A sprung drive wheel moves ±10 mm up and down on two fixed vertical posts. Design the guide between the moving plate and a post; we need 600 a year.

Heights are from the plate's top face, at mid-travel:

- Plate: 25 mm thick, bore 50 H7, with six 6.6 mm holes on a 66 mm circle, reached from below.
- Post: 35 mm, ground. Our stock bushes for it are PTFE-lined, 35 × 39 × 30.
- Rubber stop rings on the post, 49 mm outside, end the travel. The lower one's top is at -110, the upper one's underside at +150.
- A coil spring, 52 mm inside and 70 outside, presses the plate down with up to 2.3 kN. Its upper seat is at +174 and its fitted length 162.

Braking pulls 1.2 kN per post sideways at floor level, 303 mm below the datum. The guide must not jam. Dry, dusty air.

Braking acts far below the plate, so the bushes must be as far apart as the stops allow. With 10 mm of travel each way, the sleeve can run from -100 to +140, which is 240 mm long. A bush pressed into each end puts their middles 210 apart. The lower one then takes 1,200 × 428/210 = 2.4 kN, or 2.3 MPa on 35 × 30.

It is turned from C45. Only the 25 mm inside the plate is a close fit, at 49.96 mm. The rest is 49.4, which slips through the bore and clears the spring. Each bush stops at a shoulder where the bore narrows from 39 to 36 mm, still clear of the post.

A flange of 78 × 12 mm lies on the plate. It has six M6 threads for screws from below, and its top, at +12, is just where the spring must stand. At the plate the tube carries about 147 N·m, only 17 MPa.

CAD program (OpenSCAD, mm):

```openscad
// Guide sleeve. It slips into the float plate, and six screws draw its flange down; a bush is pressed up to a shoulder in each end.
// z = 0 is the floor under the wheel; the plate's top face, the brief's datum, lies at z = 303.

$fn = 96;
eps = 0.01;

LEAD_IN = 0.5;
FLOOR_Z = 140;
FLOOR_T = 15;
FLOOR_TOP = FLOOR_Z + FLOOR_T;
PLATE_Z = 278;
PLATE_T = 25;
PLATE_TOP = PLATE_Z + PLATE_T;
FLOAT = 10;
POST_D = 35;
DRIVE_BASE_T = 20;
BASE_SHIM = 1;
DRIVE_BASE_Z = FLOOR_TOP + BASE_SHIM;
POST_SEAT_Z = DRIVE_BASE_Z + DRIVE_BASE_T - 1;
POST_COLLAR_Z = POST_SEAT_Z + 10;
BUFFER_T = 8;

// both posts guide, each in two bushes 210 apart
SLEEVE_L = 240;
SLEEVE_D = 50;
SLEEVE_BORE = 39;
SLEEVE_FLANGE = [78, 12];  // diameter, thickness
SLEEVE_SCREW_R = 33;
BUSH_L = 30;
SLEEVE_Z = [for (z = [0, SLEEVE_L]) POST_COLLAR_Z + BUFFER_T + FLOAT + z];
SPRING_Z = PLATE_TOP + SLEEVE_FLANGE[1];

a = SLEEVE_Z[0];
b = SLEEVE_Z[1];
seat = SLEEVE_D / 2 - 0.02;
r = SLEEVE_D / 2 - 0.3;
bore = SLEEVE_BORE / 2;
waist = POST_D / 2 + 0.5;
flange = SLEEVE_FLANGE[0] / 2;

// Places its children evenly on a circle.
module polar(radius, count, start = 0) {
    for (k = [0 : count - 1])
        rotate([0, 0, start + 360 * k / count])
            translate([radius, 0, 0])
                children();
}

// Revolves a half section of (radius, z) about z.
module turned(points) {
    rotate_extrude()
        polygon(points);
}

module sleeve() {
    difference() {
        turned([
            [bore, a + LEAD_IN], [bore + LEAD_IN, a],
            [r - 0.7, a], [r, a + 0.7],
            [r, PLATE_Z - 2], [seat, PLATE_Z], [seat, PLATE_TOP],
            [flange, PLATE_TOP], [flange, SPRING_Z], [r, SPRING_Z],
            [r, b - 0.7], [r - 0.7, b],
            [bore + LEAD_IN, b], [bore, b - LEAD_IN],
            [bore, b - BUSH_L], [waist, b - BUSH_L],
            [waist, a + BUSH_L], [bore, a + BUSH_L]
        ]);
        polar(SLEEVE_SCREW_R, 6)
            translate([0, 0, PLATE_TOP - eps])
                cylinder(d = 6, h = SLEEVE_FLANGE[1] + 2 * eps);
    }
}

sleeve();
```
